We need a cross member inside the track beam of a small crawler. The beam is an inverted channel, 150 mm wide inside; its roof is 54 mm above the side walls' lower edge, which is the datum. A frame tube meets the inner wall, and your part must take half that joint's worst load, 1.2 kN, across to the outer wall.

Wheels run close by. Above, on the centreline, is one of 140 mm diameter and 26 mm width, its axis 114 mm above the datum and 23 mm along the beam from your mid-plane. The roof is open 50 mm wide there. Below, a wheel of 140 mm diameter and 136 mm width can rise until its axis is 30 mm under the datum and 73 mm along. All six positions in a machine take the same part: 900 a year, outdoors in mud.

The load has to cross 150 mm between two walls, so I use a flat plate on edge, filling the channel: 150 x 54 x 8 mm, laser-cut from S235 so that it welds to walls and roof.

The upper wheel would cut into a full plate. A notch 14 mm deep leaves 40 mm of height and clears the wheel by about 6 mm. It is 72 mm wide at the top, with sloping sides and 12 mm radii at its floor. The lower edge stays level with the walls, about 5 mm from the raised lower wheel.

At the inner end of the notch's floor, 1.2 kN at 89 mm gives 107 N·m. The 8 x 40 section has a modulus of 2,133 mm³, so the stress is 50 MPa without counting the roof. One notched shape serves all positions, though only some need the notch.

The part in build123d (millimetres):

```python
"""Beam web."""

from functools import cache
from build123d import *

PLATE, THICK_PLATE = 6, 8
BEAM_W = 162
BEAM_Z = (146, 200)
WEB_NOTCH = (44, 14)


def outline(points, plane=Plane.XY):
    """A closed outline; a corner (u, v, r) is rounded."""
    with BuildSketch(plane) as sketch:
        Polygon(*[p[:2] for p in points], align=None)
        for u, v, r in (p for p in points if len(p) > 2 and p[2]):
            fillet(sketch.vertices().sort_by_distance((u, v, 0))[0], r)
    return sketch.sketch


@cache
def make_beam_web():
    """Across the track beam; its notch clears the upper wheel. z = 146 is the side walls' lower edge, the brief's datum."""
    half, (low, high), (w, depth) = BEAM_W / 2 - PLATE, BEAM_Z, WEB_NOTCH
    side = [(half, low), (half, high), (w / 2 + depth, high), (w / 2 - 4, high - depth, 12)]
    with BuildPart() as web:
        extrude(outline(side + [(-p[0], *p[1:]) for p in side[::-1]], Plane.YZ), THICK_PLATE / 2, both=True)
    return web.part


result = make_beam_web()
```
